- Turns and holds the head of a tabletop robot; head and neck together weigh about 65 g.
- Datum: pan axis, z = 0 on the face of the pan servo's metal arm; y forward. Two M2 threads in that arm at (5.66, 5.66) and (-5.66, -5.66).
- A fixed collar surrounds the axis: bore 22.6, top at z = 3. It may take knocks; the servo's shaft may not.
- Tilt axis along x, at y = 3, z = 23. The tilt servo's arm faces outward at x = 16, with M2 threads 8 ahead of the axis and 8 behind it.
- Head pivots: 5 mm stubs on both sides, x = 16.4 to 19.2. The head tilts ±30 degrees.
- Leads rise past the pan servo's arm; their plugs measure 5 x 2.9 and 7.8 x 4.5.
- Drive stall 0.16 N m on both axes.
- Needed: 30 a year.

The loads are tiny, and the shape joins a round stem, a base and two ears, so I print it in ABS in one piece. It lies on its back in the printer, so that the layers run up the arms and a knock doesn't split them.

The 22 mm stem enters the collar with 0.3 mm round it, and the base hangs 0.3 mm over the collar's top. A blow to the head closes these gaps and goes into the collar instead of the servo's shaft.

The arms are 2.5 mm thick and 32 mm apart, with a 5.6 mm hole on the tilt axis for each stub. One arm has two countersunk holes for the servo's arm.

The pan screws sit in wells 4.6 mm wide, their heads at z = 4. They use one diagonal of the stem. On the other lie two windows of 9.6 x 5.4 mm, which pass the larger plug with room to spare.

The part in OpenSCAD (millimetres):

```openscad
// Neck yoke. Under a knock its stem and base bear on the collar, not on the servo's shaft.

$fn = 96;
eps = 0.01;

SHEET = 1.52;  // 5052-H32
WALL = 1.5;  // printed shells
PLAY = 0.3;  // round a printed or laser-cut seat
M2_CLEAR = 2.4;
M2_SINK = 4.5;
HORN_CIRCLE = 16;
HORN_HOLES = [for (a = [45, 135, 225, 315]) HORN_CIRCLE / 2 * [cos(a), sin(a)]];
MICRO_SEAT = 14;
MICRO_ARM = HORN_CIRCLE / 2;
SADDLE_IN = 17.6;
SHOULDER_Z = 45.5;
DECK_TOP = SHOULDER_Z + SADDLE_IN + SHEET;
PAN_Z = DECK_TOP + MICRO_SEAT;
COLLAR_TOP = 81.6;
TILT_Y = 3;
NECK = 23;
NECK_STEM = 22;
NECK_BASE = [COLLAR_TOP + PLAY - PAN_Z, 8.5];
NECK_IN = 16;
NECK_OUT = 18.5;
NECK_HALF = 14;
NECK_SEAT = 4;  // under the horn screws' heads
NECK_WAY = [9.6, 5.4];  // the stem's two windows
EAR_PIN = 5;

NECK_WAYS = [[4.5, -4.5], [-4.5, 4.5]];  // the camera's small plug (5 x 2.9) passes the first, those of tilt servo and speakers (7.8 x 4.5) the second
NECK_SCREWS = [HORN_HOLES[0], HORN_HOLES[2]];
TILT_SCREWS = [for (y = [-MICRO_ARM, MICRO_ARM]) [TILT_Y + y, NECK]];

// A centred rectangle with rounded corners.
module rect(size, radius) {
    offset(r = radius)
        square([size[0] - 2 * radius, size[1] - 2 * radius], center = true);
}

module discs(points, d) {
    for (point = points)
        translate(point)
            circle(d = d);
}

// Extrudes a (y, z) profile along x.
module along_x(start, end) {
    translate([start, 0, 0])
        rotate([90, 0, 90])
            linear_extrude(end - start)
                children();
}

// A countersunk hole down along -z from the origin.
module sink(length, d = M2_CLEAR, head = M2_SINK) {
    depth = (head - d) / 2;
    translate([0, 0, -length - eps])
        cylinder(d = d, h = length + 2 * eps);
    translate([0, 0, -depth])
        cylinder(r1 = d / 2, r2 = head / 2 + eps, h = depth + eps);
}

module cheek() {
    hull() {
        translate([TILT_Y, NECK])
            circle(11);
        for (y = [3 - NECK_HALF, NECK_HALF - 3])
            translate([y, NECK_BASE[1] - 1])
                circle(1.5);
    }
}

module yoke() {
    difference() {
        union() {
            cylinder(d = NECK_STEM, h = NECK_BASE[0] + eps);
            translate([0, 0, NECK_BASE[0]])
                linear_extrude(NECK_BASE[1] - NECK_BASE[0])
                    rect([2 * NECK_OUT, 2 * NECK_HALF], 1.5);
            translate([-NECK_IN, -NECK_HALF, NECK_BASE[1] - eps])
                cube([2 * NECK_IN, WALL, 1.5 + eps]);
            along_x(-NECK_OUT, -NECK_IN) cheek();
            along_x(NECK_IN, NECK_OUT) cheek();
        }

        along_x(-NECK_OUT - eps, NECK_OUT + eps)
            translate([TILT_Y, NECK])
                circle(d = EAR_PIN + 2 * PLAY);
        for (point = TILT_SCREWS)
            translate([NECK_OUT, point[0], point[1]])
                rotate([0, 90, 0])
                    sink(NECK_OUT - NECK_IN);

        translate([0, 0, -eps])
            linear_extrude(NECK_BASE[1] + 2 * eps) {
                discs(NECK_SCREWS, M2_CLEAR);
                for (way = NECK_WAYS)
                    translate(way)
                        rotate(45)
                            rect(NECK_WAY, 1);
            }
        translate([0, 0, NECK_SEAT])
            linear_extrude(NECK_BASE[1] - NECK_SEAT + eps)
                discs(NECK_SCREWS, 4.6);
    }
}

yoke();
```
